The body is the frame of a 6 inch valve for 10 bar water, clamped by eight 3/4 inch studs on a 241.3 mm circle, straddling the centre lines, between flanges 70 mm apart with 216 mm raised faces (80 kN). Measured from the pipe's axis and middle plane, it holds a rubber liner of 83 mm back radius, with flats at 81 mm and 198 mm flanges seated 30 mm each side; a 24.9 mm stem above, with O-rings 150 and 160 mm up and a tapered foot (21.8 mm at 75, 20.8 at 123) that ends 125 mm below; and, on a floor 171 mm up, a lock plate of 33.5 mm radius with 14 notches 3.5 mm deep, 15° apart, centred on 225° (anticlockwise from above, with 0° across the pipe), which brings 55 N m and has four 4.8 mm screws at 19.5 mm radius. An 80 mm hub turns 90° over its top at 175 mm and points to seven settings, from 0° to 90°; a finned PVC core, given, fills the thick places; 8,000 a year.

The pressure and the clamped faces ask for a solid ring, and the core inside lets me mould it without one thick wall. I use the core's own PVC, injection moulded over it so that the two fuse. The ring is solid from the liner to 110 mm radius: 1 × 83/27 gives about 3 MPa of hoop stress. Outside it, pockets leave 6 mm ribs, 34 mm bosses round the stud holes and an 8 mm rim, all drafted from the middle plane. The holes are 23 mm at their narrowest.

The neck is cored undersize with draft, then reamed to a straight 25 mm bore, with a 20° lead-in for the stem's seals. The lower bearing is blind and tapers with the foot, so it can be moulded to size. The lock plate's seat repeats the plate's toothed outline with 0.05 mm of clearance, which takes the 55 N m off the screws. The platform is 170 × 110 mm, and seven ticks 15° apart show beyond the hub.

The model, in CadQuery:

```python
"""Body."""

import cadquery as cq
from math import cos, radians, sin, sqrt, tan

DRAFT, RIB_DRAFT = 1, 0.6
RUN_FIT = 0.1
TRAVEL, STEPS = 90, 6
STEP = TRAVEL / STEPS
BODY_R, BODY_W, BODY_EDGE = 143, 70, 0.5
BOLT_CIRCLE, BOLTS, BOLT_HOLE, BOLT_BOSS = 241.3, 8, 23, 34
POCKET_R, POCKET_CORNER, RIM, RIB, NECK_RIB = 110, 2.5, 8, 6, 22
SHOULDER_SLOPE, SHOULDER_RIB_X, NECK_R, FOOT_R = 58, 55.5, 22, 20
PLATFORM_L, PLATFORM_W, PLATFORM_Z, PLATFORM_T = 170, 110, 175, 19
PLATFORM_END_R, PLATFORM_CORNER, PLATFORM_EDGE = 120, 10, 1.5
TICK_R, TICK_L, TICK_W, TICK_DEPTH = 48, 8, 1.2, 0.5
WEB, NECK_BORE, FOOT_BORE, FOOT_Z = 4, 25, 22, -125
LEAD_L, LEAD_ANGLE = 2, 20  # of all that leads a seal in
SKIN, FACE_SKIN, SEAT_FIN, FACE_FIN, RIM_FIN = 2.5, 3.5, (88.5, 95), (101.5, 107), 3.5
FIN, NECK_FIN_PITCH, BOLT_FIN_ARC, SHOULDER_FIN, SLEEVE_END, DECK_Z, DECK_T = 4.5, 9.5, 8, (40, 98), 133.5, 165, 7
CREST_R, NOTCH_DEPTH, NOTCH_W, NOTCH_FLANK, TOOTH_CORNER, NOTCHES = 33.5, 3.5, 4.5, 15, 0.7, 14
PLATE_WALL = 4
SCREW_L = 16
SCREW_PILOT = 3.8
SCREW_R = 19.5
ROOT_R, PLATE_Z = CREST_R - NOTCH_DEPTH, PLATFORM_Z - PLATE_WALL
BORE_R = 75
PAD_Z = 71
FACE_R = 99
LINER_W = 72
LINER_WALL = 8
LINER_PAD = 10
LINER_FLANGE = 6
BACK_R, BACK_Z, RECESS_Y = BORE_R + LINER_WALL, PAD_Z + LINER_PAD, LINER_W / 2 - LINER_FLANGE


def polar(r, angle):
    return r * cos(radians(angle)), r * sin(radians(angle))


def lean(height, angle=DRAFT):
    return height * tan(radians(angle))


def looking_down(z):
    return cq.Plane(origin=(0, 0, z), xDir=(1, 0, 0), normal=(0, 0, -1))


def looking_back(y):
    return cq.Plane(origin=(0, y, 0), xDir=(-1, 0, 0), normal=(0, 1, 0))


def around(r, count, start, step):
    """Places on a circle, each turned to face outward."""
    angles = [start + i * step for i in range(count)]
    return [cq.Location((*polar(r, a), 0), (0, 0, 1), a) for a in angles]


def drafted(outline, plane, height, angle=RIB_DRAFT):
    """Extrudes an outline, given as a function of its inset, with walls that lean in by the angle."""
    place = cq.Location(plane)
    near = [face.moved(place) for face in outline(0)]
    far = [face.moved(place * cq.Location((0, 0, height))) for face in outline(lean(height, angle))]
    prisms = []
    for face in near:
        end = min(far, key=lambda other: (other.Center() - face.Center()).Length)
        prisms.append(cq.Solid.makeLoft([face.outerWire(), end.outerWire()], True))
    return cq.Workplane().newObject(prisms)


def discs(points, r, height, angle=RIB_DRAFT):
    """A disc at each point of a workplane, with a wall that leans in by the angle."""
    disc = cq.Solid.makeCone(r, r - lean(height, angle), height)
    return points.eachpoint(lambda loc: disc.moved(loc), True)


def ring(inner, outer, height):
    """A ring on the middle plane, drafted inside and outside."""
    hole = discs(cq.Workplane("XZ"), inner, height, -RIB_DRAFT)
    return discs(cq.Workplane("XZ"), outer, height).cut(hole)


def slot(length, width):
    """A slot, by the distance between the centres of its ends."""
    return cq.Sketch().face(cq.Workplane().slot2D(length + width, width).val())


def body_outline(r, top):
    """A ring with two sloping shoulders."""
    x, z = polar(r, 90 - SHOULDER_SLOPE)
    x_top = x - (top - z) / tan(radians(SHOULDER_SLOPE))
    wire = (
        cq.Workplane()
        .moveTo(-x, z)
        .threePointArc((0, -r), (x, z))
        .lineTo(x_top, top)
        .lineTo(-x_top, top)
        .close()
        .val()
    )
    return cq.Sketch().face(wire)


def liner_room():
    """The body's bore with its two flats, and a recess in each face."""
    flats = (
        cq.Workplane(looking_back(-RECESS_Y))
        .rect(2 * FACE_R, 2 * (BACK_Z + lean(RECESS_Y, RIB_DRAFT)))
        .extrude(RECESS_Y, taper=RIB_DRAFT)
    )
    bore = discs(cq.Workplane(looking_back(-RECESS_Y)), BACK_R + lean(RECESS_Y, RIB_DRAFT), RECESS_Y)
    recess = discs(cq.Workplane(looking_back(-LINER_W / 2)), FACE_R, LINER_FLANGE, DRAFT)
    return bore.intersect(flats).union(recess).mirror("XZ", union=True)


def pockets(inset=0):
    """Between the radial ribs and the bolt bosses, and above the ring in both shoulders."""
    return (
        body_outline(BODY_R - RIM - inset, PLATFORM_Z - inset)
        .push([(-SHOULDER_RIB_X, PLATFORM_Z), (SHOULDER_RIB_X, PLATFORM_Z)])
        .rect(RIB + 2 * inset, 2 * PLATFORM_Z, mode="s")
        .reset()
        .circle(BODY_R + inset, mode="s")
        .circle(BODY_R - RIM - inset)
        .circle(POCKET_R + inset, mode="s")
        .push(around(BOLT_CIRCLE / 2, BOLTS, 0, 360 / BOLTS))
        .rect(BOLT_BOSS, RIB + 2 * inset, mode="s")
        .reset()
        .push(around(BOLT_CIRCLE / 2, BOLTS, 180 / BOLTS, 360 / BOLTS))
        .circle(BOLT_BOSS / 2 + inset, mode="s")
        .reset()
        .push([(0, PLATFORM_Z)])
        .rect(NECK_RIB + 2 * inset, 2 * PLATFORM_Z, mode="s")
        .reset()
        .vertices()
        .fillet(POCKET_CORNER - inset)
        .reset()
    )


def platform_outline(inset=0):
    end, y = PLATFORM_L / 2 - inset, PLATFORM_W / 2 - inset
    x = sqrt((PLATFORM_END_R - inset) ** 2 - y**2) - (PLATFORM_END_R - PLATFORM_L / 2)
    wire = (
        cq.Workplane()
        .moveTo(-x, -y)
        .lineTo(x, -y)
        .threePointArc((end, 0), (x, y))
        .lineTo(-x, y)
        .threePointArc((-end, 0), (-x, -y))
        .close()
        .val()
    )
    return cq.Sketch().face(wire).vertices().fillet(PLATFORM_CORNER - inset).reset()


def platform():
    under = PLATFORM_Z - PLATFORM_T
    # the underside has draft toward both faces
    rise = lean(PLATFORM_W / 2, RIB_DRAFT)
    below = (
        cq.Workplane("YZ")
        .polyline([(-PLATFORM_W, under + rise), (0, under - rise), (PLATFORM_W, under + rise), (0, 0)])
        .close()
        .extrude(PLATFORM_L, both=True)
    )
    return (
        cq.Workplane("XY", origin=(0, 0, PLATFORM_Z))
        .placeSketch(platform_outline())
        .extrude(-2 * PLATFORM_T)
        .edges(">Z")
        .fillet(PLATFORM_EDGE)
        .cut(below)
    )


def body_blank():
    """Both shots as one, without the holes that open in the top. The rear face is like the front"""
    top = PLATFORM_Z - PLATFORM_T / 2
    middle_r = BODY_R + lean(BODY_W / 2, RIB_DRAFT)
    holes = discs(
        cq.Workplane(looking_back(-BODY_W / 2)).polarArray(BOLT_CIRCLE / 2, 180 / BOLTS, 360, BOLTS),
        BOLT_HOLE / 2 + lean(BODY_W / 2, RIB_DRAFT),
        BODY_W / 2,
    )
    front = drafted(pockets, looking_back(-BODY_W / 2), (BODY_W - WEB) / 2)
    body = (
        drafted(lambda inset: body_outline(middle_r - inset, top - inset), cq.Plane.named("XZ"), BODY_W / 2)
        .cut(holes)
        .cut(front)
    )
    body = (
        body.faces("<Y")
        .edges()
        .filter(lambda e: e.Center().z < top - 1)
        .chamfer(BODY_EDGE)
        .mirror("XZ", union=True)
        .union(platform())
    )
    # stem tubes above and below the waterway
    return (
        body.union(cq.Workplane().circle(NECK_R).extrude(top))
        .union(cq.Workplane().circle(FOOT_R).extrude(-(BODY_R - RIM / 2)))
        .cut(liner_room())
    )


def plate_outline(play=0):
    """Notches all round, but for the gap in which the handle's lug swings. Seen from below; play widens the plate."""
    inner, outer = ROOT_R + play, CREST_R + 1
    half = [
        NOTCH_W / 2 - play / cos(radians(NOTCH_FLANK)) + lean(r - CREST_R, NOTCH_FLANK) for r in (inner, outer)
    ]
    notch = [(inner, -half[0]), (outer, -half[1]), (outer, half[1]), (inner, half[0]), (inner, -half[0])]
    start = 180 - TRAVEL / 2 - (NOTCHES - 1) * STEP / 2
    (face,) = (
        cq.Sketch()
        .circle(CREST_R + play)
        .push(around(0, NOTCHES, start, STEP))
        .polygon(notch, mode="s")
        .reset()
    )
    # the circle's own start, at the far right, is no corner
    crests = [v for v in face.Vertices() if v.Center().Length > CREST_R - 1 and v.Center().x < CREST_R - 1]
    face = face.fillet2D(TOOTH_CORNER + play, crests)
    roots = [v for v in face.Vertices() if v.Center().Length < ROOT_R + 0.5]
    return [face.fillet2D(TOOTH_CORNER - play, roots)]


def top_holes():
    """What is cored from the body's top."""
    # the lock plate's seat has the plate's own teeth, so that its screws take no torque
    seat = drafted(lambda inset: plate_outline(RUN_FIT / 2 - inset), looking_down(PLATFORM_Z), PLATE_WALL)
    # cored holes for tapping screws
    depth = SCREW_L - PLATE_WALL + 1
    pilots = discs(
        cq.Workplane(looking_down(PLATE_Z)).polarArray(SCREW_R, 0, 360, 4),
        SCREW_PILOT / 2 + lean(depth / 2, RIB_DRAFT),
        depth,
    )
    flare = lean(LEAD_L, LEAD_ANGLE)  # lead-in for the O-rings
    lead = discs(cq.Workplane(looking_down(PLATE_Z)), NECK_BORE / 2 + flare, 2 * LEAD_L, LEAD_ANGLE)
    # a tick for each setting, under the hub's pointer
    ticks = (
        cq.Workplane(looking_down(PLATFORM_Z))
        .polarArray(TICK_R, -TRAVEL, TRAVEL, STEPS + 1)
        .rect(TICK_L, TICK_W)
        .extrude(TICK_DEPTH)
    )
    # the blind lower bearing is moulded to size; the stem's foot has its taper
    bearing = discs(cq.Workplane(looking_down(-BORE_R)), FOOT_BORE / 2, -FOOT_Z - BORE_R)
    return seat.union(pilots).union(lead).union(ticks).union(bearing)


def body_core_holes():
    """Room for the second shot round both bearings and the four screws."""
    neck = discs(cq.Workplane(looking_down(PLATFORM_Z)), NECK_BORE / 2 + FACE_SKIN, PLATFORM_Z - BORE_R)
    cross = drafted(
        lambda inset: slot(2 * SCREW_R, SCREW_PILOT + FACE_SKIN - 2 * inset), looking_down(PLATFORM_Z), PLATFORM_T
    )
    foot = discs(cq.Workplane(looking_down(-BORE_R)), FOOT_BORE / 2 + SKIN, SKIN - FOOT_Z - BORE_R)
    return neck.union(cross).union(cross.rotate((0, 0, 0), (0, 0, 1), 90)).union(foot)


def bolt_fin(inset=0):
    """A slot bent round the body's axis."""
    r, end, a = BODY_R - RIM / 2 - RIM_FIN / 2, FIN / 2 - inset, BOLT_FIN_ARC / 2
    (x, y), (dx, dy) = polar(r, a), polar(end, a + 90)
    wire = (
        cq.Workplane()
        .moveTo(*polar(r - end, -a))
        .threePointArc((r - end, 0), polar(r - end, a))
        .threePointArc((x + dx, y + dy), polar(r + end, a))
        .threePointArc((r + end, 0), polar(r + end, -a))
        .threePointArc((x + dx, -y - dy), polar(r - end, -a))
        .close()
        .val()
    )
    return cq.Sketch().face(wire)


def make_fins():
    """In the rim and the flange face; outside each bolt hole; in the shoulders, the neck rib and the top of the shoulder ribs."""
    rim, depth = BODY_R - RIM / 2, BODY_W / 2 - FACE_SKIN
    fins = ring(rim - RIM_FIN / 2, rim + RIM_FIN / 2, depth).union(ring(*FACE_FIN, depth))
    outside_bolt = drafted(bolt_fin, cq.Plane.named("XZ"), depth)
    for i in range(BOLTS):
        fins = fins.union(outside_bolt.rotate((0, 0, 0), (0, 1, 0), (i + 0.5) * 360 / BOLTS))
    shoulder = drafted(
        lambda inset: slot(SHOULDER_FIN[1] - SHOULDER_FIN[0], RIM_FIN - 2 * inset),
        cq.Plane(origin=(rim, 0, sum(SHOULDER_FIN) / 2), xDir=(0, 0, 1), normal=(0, -1, 0)),
        depth,
    ).rotate((0, 0, 0), (0, 1, 0), SHOULDER_SLOPE - 90)
    neck_l = DECK_Z - FACE_FIN[1] + 1
    neck = (
        cq.Workplane("XZ")
        .pushPoints([(side * NECK_FIN_PITCH / 2, DECK_Z - neck_l / 2) for side in (-1, 1)])
        .rect(FIN, neck_l)
        .extrude(depth, taper=RIB_DRAFT)
    )
    ribs = (
        cq.Workplane("XZ")
        .pushPoints([(side * SHOULDER_RIB_X, DECK_Z - DECK_T / 2) for side in (-1, 1)])
        .rect(RIM_FIN, DECK_T)
        .extrude(depth, taper=RIB_DRAFT)
    )
    return fins.union(shoulder).union(shoulder.mirror("YZ")).union(neck).union(ribs)


def make_body_core():
    """The floor of the pockets, with a fin in each thick place. The second mould grips it by that floor and the bolt holes, which are left out here, as the blank has them"""
    rim = BODY_R - RIM / 2
    # a sleeve round each bearing
    reach = discs(cq.Workplane("XZ"), SLEEVE_END, NECK_R).union(
        cq.Workplane("XZ").center(0, DECK_Z / 2).rect(2 * NECK_R, DECK_Z).extrude(NECK_R, taper=RIB_DRAFT)
    )
    sleeves = (
        cq.Workplane()
        .circle(NECK_R - SKIN)
        .extrude(PLATFORM_Z)
        .union(cq.Workplane().circle(FOOT_R - SKIN).extrude(-PLATFORM_Z))
    )
    floor = drafted(lambda inset: body_outline(rim - inset, DECK_Z - inset), cq.Plane.named("XZ"), WEB / 2)
    waterway = discs(cq.Workplane("XZ"), SEAT_FIN[0] + 1, NECK_R, -RIB_DRAFT)
    seat_fin = ring(*SEAT_FIN, RECESS_Y - FACE_SKIN)  # behind the liner's flange
    # a deck inside the platform
    deck = (
        cq.Workplane("XZ")
        .center(0, DECK_Z)
        .rect(PLATFORM_L, DECK_T)
        .extrude(PLATFORM_W / 2, taper=RIB_DRAFT)
        .intersect(cq.Workplane().placeSketch(platform_outline(FACE_SKIN)).extrude(PLATFORM_Z))
    )
    # the second shot enters here
    inlet = (
        cq.Workplane(looking_back(-BODY_W / 2))
        .center(0, -BODY_R)
        .rect(RIB, 2 * RIM)
        .extrude(BODY_W / 2, taper=RIB_DRAFT)
    )
    return (
        reach.intersect(sleeves)
        .union(floor)
        .cut(waterway)
        .union(seat_fin)
        .union(make_fins())
        .union(deck)
        .cut(inlet)
        .mirror("XZ", union=True)
        .cut(body_core_holes())
    )


result = (
    body_blank()
    .cut(make_body_core())
    .cut(top_holes())
    .cut(cq.Workplane().circle(NECK_BORE / 2).extrude(PLATFORM_Z))
)
```
